The frame of a laboratory test station is bolted down onto its welded base from above. The bolts enter two closed box tubes, 60 x 60 x 4 mm and 2292 mm long, one at the front and one at the rear. This part gives one tube its threads.

- Six M8 bolts per tube, at 221, 571, 1051, 1401, 1591 and 2171 mm from the tube's left end, on a line 6 mm off its middle.
- The bolts are 20 mm long under the head and pass through 10 mm of steel, the tube's top wall included. The holes there are 9 mm.
- Thread at least one bolt diameter long.
- Nobody can reach into the tube to hold a nut. Apart from the bolt holes, only its ends are open, until skirts cover them.
- Room inside: 52 x 52 mm, with 2 mm corner radii.
- Tightening the bolts is the worst load, since the frame rests on the base.
- Dry indoor use; 80 a year.

Six threads have to sit where no hand can reach, so one bar carries them all at the right spacing. It is S235 flat bar, 25 x 8 mm, sawn square, drilled and tapped.

- **Thickness:** the tube's own wall would give an M8 thread 4 / 1.25 = 3.2 turns. The bar gives 8 / 1.25 = 6.4, one bolt diameter. The bolt has 20 - 10 = 10 mm left below the tube wall, so it passes right through the bar.
- **Width:** the bolt line is 20 mm from the nearer inside wall. Half the bar takes 12.5 of that, and the 7.5 mm left lets it slide in from the end.
- **Length:** 2292 mm, the same as the tube. Both ends then lie at the tube's mouths, where they can be welded against the top wall. The bolts pull the middle up, from the ends inward: under its own 3.6 kg the bar sags 5 mm in the middle if the welds hold its ends level, and up to 25 mm if they let them tilt, but the bolts reach only 10 mm below the wall. At the outermost bolts the sag is 7.5 mm at most, so those two go in first and the others follow toward the middle.

The model, in FreeCAD:

```python
"""Base rail strip.

x = 0 is the middle of the bar, 1146 mm from the tube's left end.
BASE_BOLT_XS counts from the station's left end, 4 mm to the left of the tube's.
"""

import FreeCAD as App
import Part
from FreeCAD import Vector

LENGTH = 2300
BAY_X = 1550  # face of the bay wall
SKIN = 20  # from the outer faces to the frame
SKIRT = 4
TUBE = 40
NUT_STRIP = (25, 8)
CORNER_POST = 120
BENCH_POST = 60
BENCH_X = BAY_X - SKIN
BAY_POST_X = BENCH_X - TUBE  # its left face
END_POST_X = LENGTH - BENCH_POST
DOOR_RAIL = BAY_POST_X - SKIN - CORNER_POST
DOOR_RAIL_X, RACK_X = BAY_POST_X - DOOR_RAIL / 2, (BENCH_X + END_POST_X) / 2
DOOR_RAIL_BOLTS, BENCH_RAIL_BOLTS = (-590, -240, 240, 590), (-290, 290)

BASE_BOLT_XS = [DOOR_RAIL_X + x for x in DOOR_RAIL_BOLTS] + [RACK_X + x for x in BENCH_RAIL_BOLTS]
length = LENGTH - 2 * SKIRT
xs = [x - LENGTH / 2 for x in BASE_BOLT_XS]

width, t = NUT_STRIP
strip = Part.makeBox(length, width, t, Vector(-length / 2, -width / 2, 0))
strip = strip.cut([Part.makeCylinder(8 / 2, t, Vector(x, 0, 0)) for x in xs])

result = strip
Part.show(result)
```
